A gas sensor sits in an aluminium box kept at 55 °C, so that humid air doesn't condense in it. Lag the box's back wall, 310 wide and 120 mm high.

Datum: the middle of the wall's lower edge, x to the right as seen from the front of the box, z up. All that follows is on the wall's rear face.

- A 30 W foil heater, 200 x 30 x 1 mm, is stuck on at x 0, z 102.5. Its leads leave to the rear, square to the wall, from a block 14 mm square at x -60.
- Grommets, 18.5 mm across, at x -122, 20 and 115, z 19.5.
- Nuts, 8 mm across and 2 mm proud, at (-100, 37.5), (-70, 67.5), (-53, 28.5), (-17, 76.5), (75, 28.5) and (75, 76.5).
- An earth stud at (-125, 99.5), with its cable leading down. It is connected after the lagging is on.
- The box's ends carry lagging 10 mm thick, whose rear edges should be covered.
- The space around is at about 25 °C.
- 800 a year.

Ten millimetres of ceramic fibre board is enough: 0.04 m² x 0.06/0.010 x 30 K loses 7 W of the heater's 30. The board is laser cut as a flat slab and glued over the heater.

It is 330 mm wide, the box plus 10 mm at each end, so it closes over the end lagging. The height is the wall's own 120 mm.

Everything else that stands proud gets a hole right through, which lets the board lie flat on the heater, 1 mm off the wall: 20 mm for the grommets and 9 mm for the nuts. A notch 18 mm wide, open at the top, takes the heater's block and lets its leads out.

The earth stud has a slot of 18 x 60 mm that runs mostly downwards from it. That leaves room for the cable's lug and for a spanner once the board is on.

The part in OpenSCAD (millimetres):

```openscad
// Bay back insulation. Here y is the height, and the origin lies 25.5 mm below the wall's lower edge.

$fn = 96;

FLOOR = 18;
T = 1.5;
DECK = FLOOR + T;
BREAK_T = 6;
BAY_WOOL = 10;
BAY_W = 310;
BAY_H = 120;
HATCH_Z = 78;
BAY_Z = DECK + BREAK_T;
VALVE_X = -85;
SENSOR_X = -35;
PUMP_X = 75;
VALVE_HOLES = [[-15, -15], [15, 15]];
SENSOR_HOLES = [[-18, -24], [18, 24]];
PUMP_HOLES = [[0, -24], [0, 24]];
UNIT_SCREWS = [
    for (unit = [[VALVE_X, VALVE_HOLES], [SENSOR_X, SENSOR_HOLES], [PUMP_X, PUMP_HOLES]])
        for (spot = unit[1])
            [unit[0] + spot[0], HATCH_Z + spot[1]]
];
BAY_WAYS = [for (x = [-122, 20, 115]) [x, 45]];
BAY_HEATER_Z = 128;
BAY_LEAD_X = -60;
BAY_EARTH = [-125, 125];

module holes(d, spots) {
    for (spot = spots)
        translate(spot)
            circle(d = d);
}

module plate(size, r, at = [0, 0]) {
    translate(at)
        offset(r = r)
            square([size[0] - 2 * r, size[1] - 2 * r], center = true);
}

linear_extrude(height = BAY_WOOL)
    difference() {
        plate([BAY_W + 2 * BAY_WOOL, BAY_H], 4, [0, BAY_Z + BAY_H / 2]);
        holes(20, BAY_WAYS);
        plate([18, 40], 4, [BAY_LEAD_X, BAY_HEATER_Z + 11]);
        holes(9, UNIT_SCREWS);
        plate([18, 60], 8, [BAY_EARTH[0], BAY_EARTH[1] - 21]);
    }
```
